A pool robot is lifted out of the water by one hand, with 190 N on the handle, upward and slightly to the rear. We need the front and main part of that handle.

Datum: floor under the robot's middle; y rearward, z up. It stands on two level pads of the shell at z 274, each 16 wide (x ±108.5 to ±124.5) and 30 long from y 64.5, with 4.4 mm holes for M4 screws from below at (±116.75, 80.5). The nuts are 7 mm across flats and 5 high.

A clear lid hinges in front of it, at y 43, z 278. Open, it leans back at about 50° to the level and comes to rest on the handle. A separate back will close the part from the rear. Nothing may stand higher than 400 mm.

Sun, chlorine, wet hands. Yearly need: 20,000.

The handle leans back by 35° from upright, so that the opened lid can lie back against it. Its top reaches z 363. Between the legs there are about 205 mm for the hand, and 87 mm along the slope under the grip.

It is moulded in ASA for the sun. A solid grip this thick would sink and cool slowly, so the part is a channel with 3 mm walls, open to the rear and pulled from the mould along y. The screw holes in the feet run upright, so a slide from below has to core them. With its back on, the grip is a closed box, 21 mm along the slope, which is 17 mm upright, and 27 mm deep along y. As a simple beam over 222 mm it takes 190 × 222 / 4 = 10.5 N m, which gives about 10 MPa, far below what ASA bears.

Each foot has a T-slot, 7 mm wide, into which the nut slides from the rear. The slot keeps it from turning, and a rib stops it over the screw hole. The front edges of the bow are rounded by 3 mm for the hand.

CAD program (CadQuery, mm):

```python
"""Handle. A channel, open to the rear; a nut slides into a T-slot in each foot."""

from math import cos, radians, sin, tan
import cadquery as cq

DRAFT = 0.6
WALL = 3
BLEND = 1.5
M4_HOLE = 4.4
HANDLE_Y = 66.5
HANDLE_Z = 274
HANDLE_LEAN = 35
HANDLE_SEAM = 22
HANDLE_OUT, HANDLE_IN, HANDLE_L, GRIP_W = 124, 109.5, 108, 21
HANDLE_SCREW = ((HANDLE_OUT + HANDLE_IN) / 2, HANDLE_Y + 14)
SIDES = (-1, 1)


def polar(radius, angle, centre=(0, 0)):
    return centre[0] + radius * cos(radians(angle)), centre[1] + radius * sin(radians(angle))


def both(x, *rest):
    return [(side * x, *rest) for side in SIDES]


def outline(plane, *corners):
    """A closed outline through corners (u, v) or (u, v, radius)."""
    points = [cq.Vector(*c[:2]) for c in corners]
    path = cq.Workplane(plane)
    for k, p in enumerate(points):
        radius = corners[k][2] if len(corners[k]) > 2 else 0
        a, b = (points[k - 1] - p).normalized(), (points[(k + 1) % len(points)] - p).normalized()
        half = a.getAngle(b) / 2
        start = p + a * (radius / tan(half))
        path = path.lineTo(start.x, start.y) if k else path.moveTo(start.x, start.y)
        if radius:
            middle = p + (a + b).normalized() * (radius / sin(half) - radius)
            end = p + b * (radius / tan(half))
            path = path.threePointArc((middle.x, middle.y), (end.x, end.y))
    return path.close().val()


def mirrored(plane, *half):
    """An outline from its right half."""
    return outline(plane, *half, *[(-c[0], *c[1:]) for c in reversed(half)])


def cheek(near, inset=0):
    """The outline of a T-slot's cheek, drawn in by inset."""
    u0, u1, u2 = 2.05 + inset, 3.5 + inset, 7.7 - inset
    v0, v1, v2 = inset, 8.1 + inset, 10 - inset
    return [(near * u, v) for u, v in ((u1, v0), (u2, v0), (u2, v2), (u0, v2), (u0, v1), (u1, v1))]


def handle_plane(depth):
    """A plane that leans back, depth behind the handle's face."""
    return cq.Plane(origin=(0, HANDLE_Y + depth, HANDLE_Z), xDir=(1, 0, 0), normal=(0, *polar(1, 180 - HANDLE_LEAN)))


def handle_outline(depth, inset=0, floor=0):
    lean = radians(HANDLE_LEAN)
    rise = inset / cos(lean)
    foot, top, grip = floor / cos(lean), HANDLE_L - rise, HANDLE_L - GRIP_W + rise
    right = [(HANDLE_IN - 7 + inset, grip, 10 + inset), (HANDLE_IN + inset, 30, 150 + inset), (HANDLE_IN + inset, foot), (HANDLE_OUT - inset, foot),
             (HANDLE_OUT - 2 - inset, 76 - rise / 3, 40 - inset), (98 - inset / 2, top, 14 - inset)]
    return mirrored(handle_plane(depth), *right)


def round_face(bow, radius):
    """Rounds the bow's front face, but not at its feet."""
    front = cq.selectors.DirectionMinMaxSelector(handle_plane(0).zDir)
    return bow.faces(front).edges("not <Z").fillet(radius)


x, y = HANDLE_SCREW
handle = cq.Workplane(obj=cq.Solid.makeLoft([handle_outline(HANDLE_SEAM), handle_outline(0, 0.5)]))
handle = round_face(handle, 3)

channel = cq.Workplane(obj=cq.Solid.makeLoft(
    [handle_outline(HANDLE_SEAM, WALL, WALL), handle_outline(WALL + 0.6, WALL + 0.35, WALL)]
))
channel = round_face(channel, BLEND)
for side in SIDES:
    foot = cq.Plane(origin=(side * x, HANDLE_Y, HANDLE_Z), xDir=(-1, 0, 0), normal=(0, 1, 0))
    for near in SIDES:
        channel = channel.cut(
            cq.Workplane(foot)
            .polyline(cheek(near)).close()
            .workplane(offset=19.5)
            .polyline(cheek(near, 19.5 * tan(radians(DRAFT)))).close()
            .loft(ruled=True)
        )
    channel = channel.cut(cq.Workplane(foot).center(0, 4).rect(1.8, 8).extrude(y - HANDLE_Y - 4.3, taper=DRAFT))

holes = (
    cq.Workplane("XY", origin=(0, 0, HANDLE_Z))
    .pushPoints(both(x, y))
    .circle(M4_HOLE / 2)
    .extrude(WALL + 0.3)
)

result = handle.cut(channel).cut(holes)
```
